We need the pivot hub for a swinging seat arm that raises patients to standing. It turns on a fixed 20 mm pin between two fork plates whose inner faces are 35 mm apart. Two flanged plain bushes go into it, one from each end: 23 mm outside, 10 mm deep in the bore, with flanges 1.5 mm thick. The arm is a 30 mm square steel tube that comes up from below and ends at the hub. A strut of the frame ends 30 mm from the pin's axis, so stay inside that radius. The pin's force reaches 6.2 kN, and the arm swings slowly through 89°. Make 300 a year.

The hub has to be welded to the arm and still hold two bushes in line. It is turned from S235, which welds easily. The bushes carry 6.2 kN on 2 × 20 × 10 mm, or 15.5 MPa, so the steel round them is lightly loaded.

I make the outside 36 mm. That is wider than the 30 mm tube, so the tube's whole end can be coped to land on the round. It also leaves a 6.5 mm wall round the bore, enough to keep its shape under the weld. The length is 31 mm: with two flanges it fills 34 of the 35 mm in the fork, and the last millimetre allows for weld distortion there. The 23 mm bore runs straight through and is reamed after welding, in one pass for both bushes. A 0.5 mm chamfer at each end leads them in.

The part in build123d (millimetres):

```python
"""Seat boss."""

from build123d import *

LEAD_IN = 0.5
SEAT_BUSH_D = 23
SEAT_BOSS_D = 36
SEAT_BOSS_L = 31


def revolve_steps(steps, start=0):
    """A shaft along z of (diameter, length) steps, with a lead-in at both ends."""
    points, z = [(0, start)], start
    for d, length in steps:
        points += [(d / 2, z), (d / 2, z + length)]
        z += length
    points[1:2] = [(points[1][0] - LEAD_IN, start), (points[1][0], start + LEAD_IN)]
    points[-1:] = [(points[-1][0], z - LEAD_IN), (points[-1][0] - LEAD_IN, z), (0, z)]
    revolve(Plane.XZ * Face(Wire.make_polygon(points)), Axis.Z)


def bore(d, z0, z1):
    """A through bore along z, with a lead-in at both ends."""
    r = d / 2
    revolve(Plane.XZ * Face(Wire.make_polygon([(0, z0), (r + LEAD_IN, z0), (r, z0 + LEAD_IN), (r, z1 - LEAD_IN), (r + LEAD_IN, z1), (0, z1)])), Axis.Z, mode=Mode.SUBTRACT)


with BuildPart() as boss:
    revolve_steps([(SEAT_BOSS_D, SEAT_BOSS_L)], -SEAT_BOSS_L / 2)
    bore(SEAT_BUSH_D, -SEAT_BOSS_L / 2, SEAT_BOSS_L / 2)

result = boss.part
```
